- Job: the fixed handle of a hand tube bender. Tube wraps round it, its tail is held on it, and the angle is read on it.
- Datum: pivot axis; z = 0 slides on a link; +x is 0°; bending runs clockwise to at least 100°.
- Pin: 7.9 mm, head's underside at z = 15.9. Two nested 15 mm washers need 1.7 mm under it.
- Link: 18 mm wide, below z = 0, sweeps from +17° to −120°.
- Tubes of 9.53, 7.94 and 6.35 mm: centre lines at radius 23.8, 24.8 and 25.8, z = 8.2, 18.8 and 28. They are lowered in from above.
- Moving shoe: sweeps outside radius 27; its scale lies at z = 34.
- Bending moments: 16, 11 and 6.6 N m. Hand: 130 N near x = −150. No set at 1.5 times.
- At 100° the other grip's near side runs from (−98, −38) to (−172, −45). Fingers need 50 mm.
- Damp vans; low mass; 30,000 a year.

Curved grooves, a scale and a long grip in one light piece, 30,000 times a year, point to die-cast aluminium A380, painted.

The three grooves run round one upright wall, with crests at 25 mm, 2 mm inside the shoe's sweep. Behind 0° the wall is cut back and the hook bevelled, which opens a slanting slot about 14 mm wide for the tube.

The hook's face stands 28.8 mm out, about 0.1 mm off all three tubes. It is skewed 2° so that its far edge, rounded to 2 mm, bears 32 mm from the axis. The middle tube loads its root most: 340 N × 19.3 mm = 6.6 N m, on a keel 7 mm thick. The keel hangs below z = 0, beyond the link's sweep.

The washer seat lies at z = 14.2, which leaves the 1.7 mm. The grip's inner side at y = 21.3 gives the fingers about 60 mm. Panels and pockets core the thick places, and ticks every 15° are sunk in the top.

CAD program (CadQuery, mm):

```python
"""Form handle."""

import cadquery as cq
from math import cos, radians, sin, tan

TUBES = [(9.53, 23.8, 8.2), (7.94, 24.8, 18.8), (6.35, 25.8, 28)]
GROOVE_PLAY = 0.08
GROOVE_FLARE, CREST_R = 5, 0.5
GRIP_Z, PART_Z, DECK_Z, PAD_Z, SCALE_Z = 1.5, 7.5, 14, 15, 34  # grip's underside, parting, grip's top, pad, scale face
DRAFT, CORE_DRAFT, EDGE_R, CORNER_R = 2, 4, 0.8, 1.5
GRIP_W, TIP_R, TIP_SLANT = 12.7, 2, 45
RIM, PANEL_DEPTH, PANEL_DRAFT, PANEL_R = 2.2, 3, 8, 1.5  # the grip's sunk panel
BORE = 8  # reamed
SEAT_D, SEAT_Z = 15.5, 14.7  # spot-faced seat: diameter, and height over the sole for a single spring washer; two need it lower, at FORM_SEAT_Z
TICK_W, TICK_DEPTH, TICK_DRAFT = 0.8, 0.4, 20
MARK_DEPTH = 0.2  # round ejector marks
WALL, POCKET_R, CHANNEL_Z, POCKET_Z = 4, 2, 6, 8  # pockets that core the undersides
REACH = 40  # outlines run out this far where another feature trims them
FORM_IN, FORM_TIP, NECK_R = 21.3, -159, 14  # the grip's inner side, its point, and its blend into the plate
FORM_OUT = FORM_IN + GRIP_W
BACK, BACK_ANGLE = 12.5, 186  # the plate's back edge, which also ends the segment
SEGMENT_R, FLANGE_R = 25, 24.4  # crests between the grooves; lowest crest
BOWL_R, BOWL_DRAFT, BOWL_FROM, BOWL_TO = 18.5, 5, 230, 17  # inside of the segment's wall
RELIEF, RELIEF_ANGLE, RUN_OUT, PLATE_Z = 22.3, 40, 4, 3  # behind zero: relieved face, lean of the grooves, plate's top
PAD_R, PAD_CORNER, PAD_ANGLE = 15, 3, 116  # pad under the pin's head
TAIL_ANGLE = 100  # the pad's edge blunts the wall's pointed tail
RING_R, RING_W, RING_FROM, RING_TO = 11.5, 7, -110, 10  # pocket round the pin's boss
SLOT_AT, SLOT_L, SLOT_W = 8.3, 11, 3.5  # pocket between the boss and the back edge
FORM_MARK, FORM_MARK_D = (15.5, 28.5), 8
ANGLE_STEP, ANGLE_TICKS = 15, [5.5, 3, 3, 5.5, 3, 3, 5.5]  # lengths of the ticks from 0 to 90
HOOK_X, HOOK_Y, HOOK_Z = 28.8, 20, 36  # the hook's face, near side and top
HOOK_SKEW, HOOK_DRAFT, HOOK_FILLET, BITE_R = 2, 1, 5, 2  # its face, and the rounded edge that holds the tube
HOOK_TOP, HOOK_SLOPE, HEEL_R = 3.8, 7, 11.5  # its back
BEVEL, BEVEL_ANGLE, BEVEL_DRAFT, BEVEL_R = 38, 45, 4, 7  # its lead-in for the tube
TAPER, TAPER_ANGLE = 35.5, 80  # the plate's outer edge runs into the hook's rounded one
PLATE_EDGE = FLANGE_R + (PART_Z - PLATE_Z) * tan(radians(DRAFT))  # its inner edge, where the draft meets the parting
BLEND_R = 4  # from that edge into the hook's near side
KEEL_Z = PART_Z - HEEL_R
KEEL_START, KEEL_RAMP = -7, 15  # where the keel rises into the sole
WASHER_T = 0.5
FORM_SEAT_Z = SEAT_Z - WASHER_T  # two nested washers give the centre pivot twice the drag, so the shoe closes first


def polar(radius, angle):
    return cq.Vector(radius * cos(radians(angle)), radius * sin(radians(angle)))


def lean(height, angle):
    return height * tan(radians(angle))


def edge(distance, angle, origin=(0, 0)):
    """The straight line that faces this angle, at this distance from the origin."""
    normal = polar(1, angle)
    return normal, distance + normal.dot(cq.Vector(*origin))


def crossing(a, b):
    """The point where two lines meet."""
    (m, p), (n, q) = a, b
    d = m.x * n.y - m.y * n.x
    return cq.Vector((p * n.y - q * m.y) / d, (q * m.x - p * n.x) / d)


def outline(*sides):
    """The face inside these (line, radius), anticlockwise; each radius rounds the corner where its line starts."""
    lines, radii = zip(*sides)
    points = [crossing(a, b) for a, b in zip(lines[-1:] + lines[:-1], lines)]
    face = cq.Face.makeFromWires(cq.Wire.makePolygon(points, close=True))
    for point, radius in zip(points, radii):
        if radius:
            corner = min(face.Vertices(), key=lambda v: (v.Center() - point).Length)
            face = face.fillet2D(radius, [corner])
    return face


def drafted(shape, z0, z1, angle=DRAFT, radius=0):
    """The shape at height z0, drawn to z1 with its sides leaning in and its far edges rounded."""
    prism = cq.Workplane(obj=shape).extrude(abs(z1 - z0), taper=angle)
    if radius:
        prism = prism.edges(">Z").fillet(radius)
    if z1 < z0:
        prism = prism.mirror("XY")
    return prism.translate((0, 0, z0))


def beyond(distance, angle):
    """A large square that lies outside edge(distance, angle)."""
    return outline((edge(distance + 2 * REACH, angle), 0), (edge(REACH, angle + 90), 0),
                   (edge(-distance, angle + 180), 0), (edge(REACH, angle + 270), 0))


def tick(length, start):
    """A scale mark that runs along +x from start, sunk in the scale face."""
    mark = outline((edge(start + length, 0), 0), (edge(TICK_W / 2, 90), 0),
                   (edge(-start, 180), 0), (edge(TICK_W / 2, 270), 0))
    return drafted(mark, SCALE_Z, SCALE_Z - TICK_DEPTH, TICK_DRAFT)


def segment_profile():
    """What lies outside the segment's crests and grooves, as radius and height."""
    land = TUBES[0][2]
    profile = cq.Face.makeFromWires(cq.Wire.makePolygon(
        [(FLANGE_R - lean(PLATE_Z, DRAFT), 0), (2 * REACH, 0), (2 * REACH, SCALE_Z), (SEGMENT_R, SCALE_Z),
         (SEGMENT_R, land), (FLANGE_R + lean(land - PLATE_Z, DRAFT), land)], close=True))
    grooves = []
    for tube, radius, z in TUBES:
        centre, r = cq.Vector(radius, z), tube / 2 + GROOVE_PLAY
        top, bottom = centre + polar(r, 90 + GROOVE_FLARE), centre + polar(r, -90 - GROOVE_FLARE)
        lower, upper = bottom + polar(r, -GROOVE_FLARE), top + polar(r, GROOVE_FLARE)
        groove = (
            cq.Workplane()
            .moveTo(top.x, top.y)
            .threePointArc(centre - cq.Vector(r, 0), bottom)
            .lineTo(lower.x, lower.y)
            .lineTo(upper.x, upper.y)
            .close()
        )
        grooves.append(cq.Face.makeFromWires(groove.val()))
    profile = profile.fuse(*grooves).clean().Faces()[0]
    crests = [v for v in profile.Vertices() if PLATE_Z < v.Y < SCALE_Z
              and (abs(v.X - SEGMENT_R) < 0.01 or (v.Y < land and v.X > FLANGE_R))]
    return profile.fillet2D(CREST_R, crests)


def segment_plan():
    """The pad round the centre pin, on to the segment's wall."""
    return outline((edge(BACK, BACK_ANGLE), PAD_CORNER), (edge(REACH, 270), 0), (edge(REACH, 0), 0),
                   (edge(PAD_R, TAIL_ANGLE), 0), (edge(PAD_R, PAD_ANGLE), PAD_R))


def segment_wall():
    """The curved wall before its grooves are cut: a bowl whose floor is the pad under the pin's head."""
    bowl = outline((edge(REACH, 180), 0), (edge(BOWL_R, BOWL_FROM), 0), (edge(BOWL_R, BOWL_TO), BOWL_R), (edge(REACH, 90), 0))
    return drafted(segment_plan(), PART_Z, SCALE_Z).cut(drafted(bowl, SCALE_Z, PAD_Z, BOWL_DRAFT, CORNER_R))


def hook_post():
    """The post that holds the tube's tail, with the keel that ties it under the plate."""
    bite, top = (0, TUBES[1][2]), (lean(HOOK_Z - TUBES[1][2], HOOK_DRAFT) + HOOK_TOP, HOOK_Z)
    start = (KEEL_START - HOOK_X, 0)
    side = outline((edge(0, 180, start), 0), (edge(0, 270 - KEEL_RAMP, start), 0), (edge(-KEEL_Z, 270), HEEL_R),
                   (edge(0, HOOK_SLOPE, top), HEEL_R), (edge(HOOK_Z, 90), 0), (edge(0, 180 - HOOK_DRAFT, bite), 0),
                   (edge(PLATE_Z, 90), HOOK_FILLET))
    plan = outline((edge(HOOK_Y, 90), 0), (edge(REACH, 0), 0), (edge(FORM_OUT, 90), 0), (edge(REACH, 180), 0))
    blend = outline((edge(BOWL_R, 0), 0), (edge(HOOK_Y - 2 * BLEND_R, 90), 0), (edge(PLATE_EDGE, RUN_OUT), 0),
                    (edge(HOOK_Y, 90), BLEND_R), (edge(REACH, 0), 0), (edge(FORM_IN, 90), 0))
    plane = cq.Plane(origin=(HOOK_X, FORM_OUT, 0), xDir=polar(1, HOOK_SKEW), normal=polar(1, HOOK_SKEW - 90))
    side = side.moved(cq.Location(plane) * cq.Location((0, 0, -REACH)))
    limits = drafted(plan, PART_Z, HOOK_Z).union(drafted(plan, PART_Z, KEEL_Z)).union(drafted(blend, PART_Z, 0))
    return (
        cq.Workplane(plane, obj=side)
        .extrude(2 * REACH)
        .intersect(limits)
        .edges()
        .filter(lambda e: e.Center().x < HOOK_X + 1 and e.Center().y > FORM_OUT - 1 and e.Center().z > PLATE_Z)
        .fillet(BITE_R)
        .edges()
        .filter(lambda e: e.positionAt(0.5).x > HOOK_X + HOOK_TOP and e.BoundingBox().zlen > 1)
        .fillet(EDGE_R)
        .cut(drafted(beyond(-BEVEL, 180 + BEVEL_ANGLE), HOOK_Z, PLATE_Z, BEVEL_DRAFT, BEVEL_R))
    )


back, front, end, outer = edge(BACK, BACK_ANGLE), edge(REACH, 270), edge(REACH, 0), edge(FORM_OUT, 90)
body = outline((edge(FORM_IN, 90), TIP_R), (back, NECK_R), (front, 0), (end, 0), (outer, 0),
               (edge(0, 90 + TIP_SLANT, (FORM_TIP, FORM_IN)), TIP_R))

# Grip and plate, with a sole under the head
form = (
    drafted(body, PART_Z, DECK_Z, radius=EDGE_R)
    .union(drafted(body, PART_Z, GRIP_Z, radius=EDGE_R))
    .union(drafted(outline((back, 0), (front, 0), (end, 0), (outer, 0)), PART_Z, 0, radius=EDGE_R))
    .union(segment_wall())
)

# The sunk panel widens into the plate, up to the pad
rim_in, rim_out, rim_end = edge(FORM_IN + RIM, 90), edge(FORM_OUT - RIM, 90), edge(RELIEF - RIM, RELIEF_ANGLE)
rim_tip = edge(-RIM, 90 + TIP_SLANT, (FORM_TIP, FORM_IN))
panel = outline((rim_in, PANEL_R), (edge(BACK - RIM, BACK_ANGLE), NECK_R + RIM), (edge(0, 90), 0), (rim_end, 0),
                (rim_out, POCKET_R), (rim_tip, POCKET_R))
panel = panel.cut(segment_plan()).Faces()[0]
corners = sorted((v for v in panel.Vertices() if 0 <= v.Y <= FORM_IN), key=lambda v: v.X)
panel = panel.fillet2D(PANEL_R, [corners[0], corners[-1]])
form = form.cut(drafted(panel, DECK_Z, DECK_Z - PANEL_DEPTH, PANEL_DRAFT, EDGE_R))

# Behind zero the wall is relieved down to the plate, so that the tube can be tilted in
form = form.cut(drafted(beyond(RELIEF, RELIEF_ANGLE), SCALE_Z, PLATE_Z, radius=CORNER_R))

# Grooves: round the segment, and straight on behind zero
profile = cq.Workplane("XZ", obj=segment_profile().moved(cq.Location(cq.Plane.named("XZ"))))
form = form.cut(profile.revolve(180, (0, 0, 0), (0, -1, 0)).rotate((0, 0, 0), (0, 0, 1), RUN_OUT))
form = form.cut(profile.extrude(-REACH).rotate((0, 0, 0), (0, 0, 1), RUN_OUT))

# The hook stands on the plate's end
form = form.cut(drafted(beyond(TAPER, TAPER_ANGLE), PLATE_Z, 0)).union(hook_post())

# Pockets in the underside keep the walls even
channel = outline((rim_in, PANEL_R), (rim_end, POCKET_R), (rim_out, POCKET_R), (rim_tip, POCKET_R))
form = form.cut(drafted(channel, KEEL_Z, CHANNEL_Z, DRAFT, EDGE_R))
pocket = outline((edge(BACK - RIM - 1, BACK_ANGLE), POCKET_R), (edge(BORE / 2 + WALL, 90), POCKET_R),
                 (edge(BOWL_R - WALL, BOWL_TO), POCKET_R), (edge(HOOK_Y - 1, 90), POCKET_R))
form = form.cut(drafted(pocket, 0, POCKET_Z, CORE_DRAFT, EDGE_R))

ring_in, ring_out, ring_mid = RING_R - RING_W / 2, RING_R + RING_W / 2, (RING_FROM + RING_TO) / 2
ring_start = polar(ring_out, RING_FROM)
ring = (
    cq.Workplane()
    .moveTo(ring_start.x, ring_start.y)
    .threePointArc(polar(ring_out, ring_mid), polar(ring_out, RING_TO))
    .threePointArc(polar(RING_R, RING_TO) + polar(RING_W / 2, RING_TO + 90), polar(ring_in, RING_TO))
    .threePointArc(polar(ring_in, ring_mid), polar(ring_in, RING_FROM))
    .threePointArc(polar(RING_R, RING_FROM) + polar(RING_W / 2, RING_FROM - 90), ring_start)
    .close()
)
slot_at = polar(SLOT_AT, BACK_ANGLE)
slot = cq.Workplane().center(slot_at.x, slot_at.y).slot2D(SLOT_L, SLOT_W, BACK_ANGLE + 90)
for round_boss in (ring, slot):
    form = form.cut(drafted(cq.Face.makeFromWires(round_boss.val()), 0, PAD_Z - WALL, CORE_DRAFT, EDGE_R))

# Scale, ejector mark, and the pivot bore with its washer seat
for k, length in enumerate(ANGLE_TICKS):
    form = form.cut(tick(length + 1, BOWL_R - 1).rotate((0, 0, 0), (0, 0, 1), -k * ANGLE_STEP))
mark = cq.Workplane().center(*FORM_MARK).circle(FORM_MARK_D / 2)
form = form.cut(drafted(cq.Face.makeFromWires(mark.val()), PLATE_Z, PLATE_Z - MARK_DEPTH, TICK_DRAFT))
form = (
    form.copyWorkplane(cq.Workplane("XY", origin=(0, 0, PAD_Z)))
    .pushPoints([(0, 0)])
    .cboreHole(BORE, SEAT_D, PAD_Z - FORM_SEAT_Z)
)

result = form
```
